People will pick this robot up by its head, so the sliding column must not pull out of its guide. The stop sits at the column's foot: a 25 mm square tube with 1.5 mm walls and a 3.2 mm hole in its front and rear walls, 5 mm above its end. At the top of the travel the stop meets the guide inside a notch 31 mm wide and 12 mm high, open at front and rear. On the way down it passes between clamps 37 mm apart. A spiral cord, 20 mm across its coils, runs up through the tube's open end and moves with every change of height. The pull is the robot's weight, about 100 N. The column is lowered into its guide before the stop is fitted. Make five a year.

The stop has to carry 100 N, leave the tube open for the cord and go on after the column is in its guide. I make it a ring in sintered PA12 that slips over the tube's end from below.

It is 34 × 30 mm and 12 mm high, so it fits the notch and passes the clamps with over 3 mm each side. The longer direction gives 4.25 mm of wall at front and rear, enough for M3 inserts. A screw in each puts its tip into the tube's hole and ends level with the inner wall, clear of the cord. Each tip carries 50 N, or about 11 MPa on the 1.5 mm wall.

A 2 mm lip under the tube covers its sawn edge. The opening stays 22 mm square, as in the tube, and its mouth is rounded by 1.5 mm so the cord does not chafe.

The model, in build123d:

```python
"""Column collar. Its underside lies on z = 0, and the tube's end on z = 2; x runs from rear to front."""

from build123d import *

THICK = 25
TUBE_WALL = 1.5
SOCKET_PLAY = 0.5
CAP_W = 30
COLLAR_L, COLLAR_DEPTH, COLLAR_LIP, COLLAR_SCREW_UP = 12, 34, 2, 7
UP = (Align.CENTER, Align.CENTER, Align.MIN)


def drill(places, diameter, start, end, frame=Location()):
    """Holes along the frame's z in the piece being built."""
    with Locations(*(frame * Pos(Vector(p).X, Vector(p).Y, (start + end) / 2) for p in places)):
        Cylinder(diameter / 2, abs(end - start), mode=Mode.SUBTRACT)


ALONG_X = Plane.YZ.location

# Pinned by the tips of two screws, it stops the column at the top of its travel; its rounded mouth leads the head cord in
with BuildPart() as collar:
    with BuildSketch():
        RectangleRounded(COLLAR_DEPTH, CAP_W, 3)
        RectangleRounded(THICK - 2 * TUBE_WALL, THICK - 2 * TUBE_WALL, 2, mode=Mode.SUBTRACT)
    extrude(amount=COLLAR_L)
    fillet(collar.faces().sort_by(Axis.Z)[0].inner_wires()[0].edges(), 1.5)
    with Locations((0, 0, COLLAR_LIP)):
        Box(THICK + SOCKET_PLAY, THICK + SOCKET_PLAY, COLLAR_L, align=UP, mode=Mode.SUBTRACT)
    chamfer(collar.faces().sort_by(Axis.Z)[-1].inner_wires()[0].edges(), 0.4)
    drill([(0, COLLAR_SCREW_UP)], 4, -COLLAR_DEPTH, COLLAR_DEPTH, ALONG_X)  # for M3 inserts

result = collar.part
```
